We need the cover over the water outlet and cable entry on top of a pool robot.

- Datum: pump axis at the level of the tracks' tread, 4.6 above the floor, as the robot stands on its brushes; x forward, y left, z up, in mm.
- Below it: the shell, supplied as a surface, z 205 at (0,0) and about 201 at (0,122).
- It hides a cable plug at (14,-66) and a clamp at (57,-3), both up to z 207.
- It holds down a loose outlet grille: flange 77.6 across, top at z 208.5; above that a rim 70 across rises to z 214 and stays open. On its -x side a key 3 wide, centred on y 0, reaches out to x -38.3 and up to z 210.5.
- Three pilots for 3.5 mm screws at (-48,0), (50,58) and (50,-58), tops at z 204.
- The cable leaves toward +y from (8,75), z 204.5, rising by 14°, in a wire spiral of 11.2 outside diameter, which the cover must hold. The cable is already in place when the cover goes on.
- The front hood begins on an arc of radius 255.25 about (-175,0).
- Loads: knocks by hand; the cable's pull is held elsewhere. Sun and pool water.
- 3,000 a year.

Everything under this cover is laid in from above, so the cover goes on last and comes off first. It is one ASA moulding with a 3 mm wall, domed to clear the plug and the clamp, and it stands 0.25 mm off the shell.

A ring round the outlet hangs down to z 208.5 and presses on the grille's flange, so the grille needs no screws. A notch in the ring, 3.4 mm wide, takes the grille's key. Three bosses of 11 mm reach the shell's pilots, with the screw heads sunk in wells.

The cable's slot is open below, so the cover drops over the cable. It is 10.6 mm wide at the cable's height and pinches the 11.2 mm spiral between two cheeks. The cheeks' ends lean 3.2 degrees, where mould steel shuts on steel.

The front edge follows an arc of radius 254.75 and leaves 0.5 mm to the hood. A fine groove marks off the middle field, and a raised drop lies ahead of the grille; both are styling.

The model, in build123d:

```python
"""Outlet cover."""

import math
from functools import cache
from build123d import *

HALF_L = 210
END_LEAN = 2
SIDE_Y, SIDE_BOW = 206, 3
SEAM_TOP = 110
SEAM_R = 170
SEAM_ANGLE = 20
STATIONS = (-210, -170, -100, 0, 100, 170, 210)
SHOULDER_Y = (201, 196, 189, 185, 190, 198, 202)
SHOULDER_Z = (89, 113, 157, 194, 177, 131, 91)
SHOULDER_R = (15, 22, 34, 44, 39, 27, 17)
CROWN = (3, 3, 7, 10, 10, 12, 13)
HUMP_X, HUMP_L, HUMP_Y, HUMP_H, HUMP_EDGE, HUMP_FADE = -60, 128, 173, 25, 8, (20, -150)
HOLLOW_X, HOLLOW_L, HOLLOW_Y, HOLLOW_DEPTH, HOLLOW_HORN = -123, 33, 79, 6, 30
SCOOP_X, SCOOP_Y, SCOOP_DEPTH = (130, 165, 198), 90, 5
WALL = 3
THIN = 2.5
PLAY = 0.25
DRAFT = 0.6
SHUT_OFF = 3.2
CANOPY_X = (-75, -35, 0, 50, 110, 160, 200)
CANOPY_Z = (207, 215, 217, 213, 200, 181, 160)
CANOPY_FOOT = (195, 202.5, 204.5, 201, 181, 149.5, 112.5)
COVER_X, COVER_L, COVER_Y, HOOD_FLARE, CANOPY_EDGE, CANOPY_CAMBER = 50, 116, 109, 17, (25, 40), 2.5
DROP_X, DROP_L, DROP_Y, DROP_H = 12, 58, 41, 5
JOINT_X, JOINT_R, HOOD_LIP = 80, 255, 5
NOSE_X = 191
NOSE_Z = 114
VENT_Y = 78
STEP_X = 161
FIELD_L, FIELD_Y, FIELD_FLARE, LINE_W, LINE_DEPTH, DROP_STEP = 106, 78, 10, 1.2, 0.5, 1.6
COVER_SCREWS, COVER_SEAT = ((-48, 0), (50, 58), (50, -58)), 204
DUCT_R = 35.3
GRILLE_Z = 206.5
GRILLE_TOP = 214
CABLE_X = 8
CABLE_Z = 204.5
SPIRAL_WIRE = 1.2
SPIRAL_R = 5
SLOT_Y = 79
CHEEK_X, CHEEK_Y, CHEEK_Z = 7.8, (85, 98), 204
UP = (0, 0, 1)


def tan(degrees):
    return math.tan(math.radians(degrees))


def pin(at, way, d, length, draft=0.0):
    """A round pin of diameter d at its root, which narrows by the draft along way."""
    plane = Plane(origin=at, z_dir=way)
    return Solid.make_cone(d / 2, d / 2 - length * tan(draft), length, plane) if draft else Solid.make_cylinder(d / 2, length, plane)


def block(x0, x1, y0, y1, z0, z1):
    return Solid.make_box(abs(x1 - x0), abs(y1 - y0), abs(z1 - z0), Plane((min(x0, x1), min(y0, y1), min(z0, z1))))


def tub(x, y, r, z0, z1, draft=DRAFT, at=(0, 0)):
    """A block of half sizes x and y with round corners at z0, which narrows by the draft toward z1."""
    with BuildPart() as made:
        with BuildSketch(Plane.XY.offset(z0)), Locations(at):
            RectangleRounded(2 * x, 2 * y, r)
        extrude(amount=z1 - z0, taper=draft)
    return made.part.solid()


def stack(*rows):
    """A block through rectangles, each (x0, x1, y0, y1, z)."""
    return Solid.make_loft([Wire.make_polygon([(x0, y0, z), (x1, y0, z), (x1, y1, z), (x0, y1, z)]) for x0, x1, y0, y1, z in rows], True)


def half_section(profile):
    """A face in the xz plane through (radius, z); a third number rounds that corner."""
    face = Face(Wire.make_polygon([(r, 0, z) for r, z, *_ in profile]))
    for r, z, corner in (p for p in profile if len(p) > 2):
        face = face.fillet_2d(corner, face.vertices().sort_by_distance((r, 0, z))[:1])
    return face


def turned(*profile):
    """A body of revolution about z."""
    return Solid.revolve(half_section(profile), 360, Axis.Z)


@cache
def through(stations, rows, x):
    """Each row's value at x, on the smooth curve through its values at the stations."""
    shares = [math.prod((x - b) / (a - b) for b in stations if b != a) for a in stations]
    return [sum(s * v for s, v in zip(shares, row)) for row in rows]


def faired(corners, t):
    """The point at t (0 to 1) of the cubic spline that is drawn inside these corners."""
    spans = len(corners) - 3
    k = min(max(int(t * spans), 0), spans - 1)
    knots = [min(max(i - 3, 0), spans) / spans for i in range(k, k + 8)]
    p = [complex(*c) for c in corners[k:k + 4]]
    for level in (1, 2, 3):
        p = [a + (b - a) * (t - knots[j + level]) / (knots[j + 4] - knots[j + level]) for j, (a, b) in enumerate(zip(p, p[1:]))]
    return p[0].real, p[0].imag


def ease(v):
    v = min(max(v, 0), 1)
    return v * v * (3 - 2 * v)


def steps(*runs):
    """Values from mark to mark: first mark, number of steps, next mark, and so on."""
    return [a + (b - a) * k / n for a, n, b in zip(runs[::2], runs[1::2], runs[2::2]) for k in range(n)] + [runs[-1]]


def seam(x):
    """Height of the arched joint between shell and side panel."""
    on_arc = min(abs(x), SEAM_R * math.sin(math.radians(SEAM_ANGLE)))
    return SEAM_TOP - SEAM_R + math.sqrt(SEAM_R ** 2 - on_arc ** 2) - (abs(x) - on_arc) * tan(SEAM_ANGLE)


def flank(x):
    return SIDE_Y + SIDE_BOW * (1 - (x / HALF_L) ** 2)


def deck(x, t):
    """The shell's section at x, from the crown (t = 0) to the seam (t = 1), with the hump, the hollow under the handle and the scoop under the hood."""
    y, z, r, crown = through(STATIONS, (SHOULDER_Y, SHOULDER_Z, SHOULDER_R, CROWN), x)
    w, foot = flank(x), seam(x)
    rise = 0.4 * (z - r - foot)
    y, z = faired([(0, z + crown), (0.35 * y, z + crown), (y - 1.3 * r, z + 0.55 * crown), (y, z), (w - 0.4 * (w - y), z - r), (w - 0.04 * rise, foot + rise), (w, foot)], t)
    inside = HUMP_L * (1 - ((max(HUMP_X - x, 0) / HUMP_L) ** 3 + (y / HUMP_Y) ** 4) ** (1 / 3))
    z += HUMP_H * ease((HUMP_FADE[0] - x) / (HUMP_FADE[0] - HUMP_FADE[1])) * (1 - (1 + math.exp(inside / 2)) ** (-2 / HUMP_EDGE))
    horn = HOLLOW_HORN / 2 * min(abs(y) / HOLLOW_Y, 1.2) ** 2
    z -= HOLLOW_DEPTH * ease((HOLLOW_L + horn - abs(x - HOLLOW_X - horn)) / 18 + 0.2) * ease((HOLLOW_Y - abs(y)) / 16 + 0.15)
    z -= SCOOP_DEPTH * ease((x - SCOOP_X[0]) / (SCOOP_X[1] - SCOOP_X[0])) * ease((SCOOP_X[2] - x) / 20) * ease((SCOOP_Y - abs(y)) / 20)
    return x, y, z


def canopy_width(x):
    return COVER_Y + HOOD_FLARE * (max(x - COVER_X, 0) / (NOSE_X - COVER_X)) ** 1.6


def canopy(x, t):
    """The common top of outlet cover and hood, from its middle (t = 0) to past the lip that lies on the shell (t = 1)."""
    half = canopy_width(x)
    y = (half + HOOD_LIP + 3) * t
    top, foot = through(CANOPY_X, (CANOPY_Z, CANOPY_FOOT), x)
    top += DROP_H * ease((x + 5) / 62) * ease((1 - math.hypot((x - DROP_X) / DROP_L, y / DROP_Y)) * 6 + 0.25) - CANOPY_CAMBER * (y / VENT_Y) ** 2
    inside = 1.3 * math.log1p(math.exp(half * (1 - math.hypot(max(COVER_X - x, 0) / COVER_L, y / half)) / 1.3))
    edge = CANOPY_EDGE[0] + (CANOPY_EDGE[1] - CANOPY_EDGE[0]) * ease((x - COVER_X) / (NOSE_X - COVER_X))
    return x, y, foot + (top - foot) * (1 - max(1 - inside / edge, 0) ** 2)


def sunk(surface, x, t, depth):
    """y and z of the point that lies depth under the surface, in the section at x."""
    at, h = x, 1e-3
    for _ in range(3):
        p, a, b = surface(at, t), surface(at + h, t), surface(at, t + h / 10)
        (ay, az), (by, bz) = ((a[1] - p[1]) / h, (a[2] - p[2]) / h), (b[1] - p[1], b[2] - p[2])
        n = (ay * bz - az * by, -bz, by)
        n = [v / math.hypot(*n) for v in n]
        y, z, at = p[1] - depth * n[1], p[2] - depth * n[2] + (at - x - depth * n[0]) * n[0] / max(n[2], 0.3), x + depth * n[0]
    return y, z


def curve(points):
    return Edge.make_spline(points, parameters=list(range(len(points))))


def sheet(sections):
    """A smooth face lofted through open sections."""
    return Shell.make_loft([Wire([curve(points)]) for points in sections]).face()


def both_ways(half):
    return [(x, -y, z) for x, y, z in half[:0:-1]] + half


def leaned(x, y, z):
    return x - (x / HALF_L) ** 9 * tan(END_LEAN) * (z - seam(HALF_L)), y, z


@cache
def under(depth, x0, x1, t0, t1, surface=deck, ramp=0.0, step=5):
    """All that lies under a patch of the surface, from depth down; with t0 None the patch spans both sides."""
    sections = []
    for x in steps(x0, max(round((x1 - x0) / step), 4), x1):
        half = [leaned(x, *sunk(surface, x, t, depth + ramp * (x - x0))) for t in steps(t0 or 0, round((t1 - (t0 or 0)) * 50), t1)]
        sections.append(both_ways(half) if t0 is None else half)
    return Solid.extrude(sheet(sections), (0, 0, -260 if surface is deck else -120 - 5 * depth))


def under_canopy(depth):
    return under(depth, -100, 225, None, 0.3, step=6.5)


def cover_form(depth):
    return under(depth, -74, 86 + depth, None, 1, canopy, step=3.2)


def cable_slot(y0, y1, width):
    """So wide where the cable leaves, and drafted from above."""
    half = width / 2 + 15 * tan(DRAFT)
    return tub(half, (y1 - y0) / 2, half - 0.5, CABLE_Z + 15, CABLE_Z - 15, DRAFT, (CABLE_X, (y0 + y1) / 2))


def canopy_plan():
    """The outline of cover and hood, drawn up through the shell."""
    half = [(COVER_X - COVER_L * math.cos(a), COVER_Y * math.sin(a)) for a in steps(0, 9, math.pi / 2)]
    half += [(x, canopy_width(x) + HOOD_LIP * ease((x - JOINT_X) / (NOSE_X - JOINT_X - 20))) for x in steps(COVER_X + 20, 7, NOSE_X + 10)]
    rim = Edge.make_spline(both_ways([(x, y, NOSE_Z - 25) for x, y in half]))
    return Solid.extrude(Face(Wire([rim, Edge.make_line(rim @ 1, rim @ 0)])), (0, 0, 140))


def field(grow):
    """The glossy middle of cover and hood, drawn up through them."""
    half = [(COVER_X - (FIELD_L + grow) * math.cos(a), (FIELD_Y + grow) * math.sin(a)) for a in steps(0, 9, math.pi / 2)]
    half += [(x, FIELD_Y + grow + FIELD_FLARE * ((x - COVER_X) / (STEP_X - COVER_X)) ** 1.3) for x in steps(COVER_X + 20, 5, STEP_X + 0.5)]
    rim = Edge.make_spline(both_ways([(x, y, NOSE_Z) for x, y in half]))
    return Solid.extrude(Face(Wire([rim, Edge.make_line(rim @ 1, rim @ 0)])), (0, 0, 120))


def field_line(form):
    """The line between the glossy middle and the matt shoulders."""
    return field(LINE_W / 2) - field(-LINE_W / 2) - form(LINE_DEPTH)


def drop_crest():
    """The crisp edge of the drop that rises ahead of the grille."""
    with BuildPart() as made:
        with BuildSketch(Plane.XY.offset(GRILLE_Z)), Locations((DROP_X, 0)):
            Ellipse(DROP_L - 3, DROP_Y - 1)
        extrude(amount=20)
    start = DROP_X - DROP_Y / 2
    return (made.part & under(0.6, start, JOINT_X, None, 0.42, canopy, ramp=-(DROP_STEP + 0.6) / (DROP_X + DROP_L - start), step=3.2)) - cover_form(WALL / 2)


def joint_drum(grow):
    """Outlet cover inside, hood outside."""
    return pin((JOINT_X - JOINT_R, 0, 60), UP, 2 * (JOINT_R + grow), 170)


def cover_openings():
    return [turned((0, GRILLE_Z), (DUCT_R - 0.1, GRILLE_Z), (DUCT_R + 0.25, GRILLE_TOP + 1), (DUCT_R + 4, GRILLE_TOP + 6), (0, GRILLE_TOP + 6)),
            cable_slot(SLOT_Y, 120, 2 * SPIRAL_R + SPIRAL_WIRE - 0.6), block(-DUCT_R - 4, -DUCT_R + 1, -1.7, 1.7, GRILLE_Z, GRILLE_Z + 4.3),
            *(Pos(*p, COVER_SEAT) * turned((0, -1), (1.9, -1), (1.9, 2), (3.7, 2), (3.9, 15), (0, 15)) for p in COVER_SCREWS)]


def cheeks(half):
    """The block that the cable's slot parts into two cheeks; its ends lean, where the steel in the slot shuts on the core."""
    top = GRILLE_TOP + 2
    less, lean = ((top - CHEEK_Z) * tan(angle) for angle in (DRAFT, SHUT_OFF))
    return stack((CABLE_X - half, CABLE_X + half, *CHEEK_Y, top), (CABLE_X - half + less, CABLE_X + half - less, CHEEK_Y[0] + lean, CHEEK_Y[1] - lean, CHEEK_Z))


@cache
def make_outlet_cover():
    with BuildPart() as cover:
        add(cover_form(0))
        add(canopy_plan() & joint_drum(-PLAY), mode=Mode.INTERSECT)
        add(under_canopy(-PLAY), mode=Mode.SUBTRACT)
        add(cover_form(WALL), mode=Mode.SUBTRACT)
        hanging = [pin((0, 0, GRILLE_Z + 2), UP, 2 * (DUCT_R + THIN), 12, -DRAFT), *(pin((*p, COVER_SEAT), UP, 11, 15, -DRAFT) for p in COVER_SCREWS), cheeks(CHEEK_X)]
        add([*(h & cover_form(WALL / 2) for h in hanging), drop_crest()])
        add(field_line(cover_form), mode=Mode.SUBTRACT)
        add(cover_openings(), mode=Mode.SUBTRACT)
    return cover.part


result = make_outlet_cover()
```
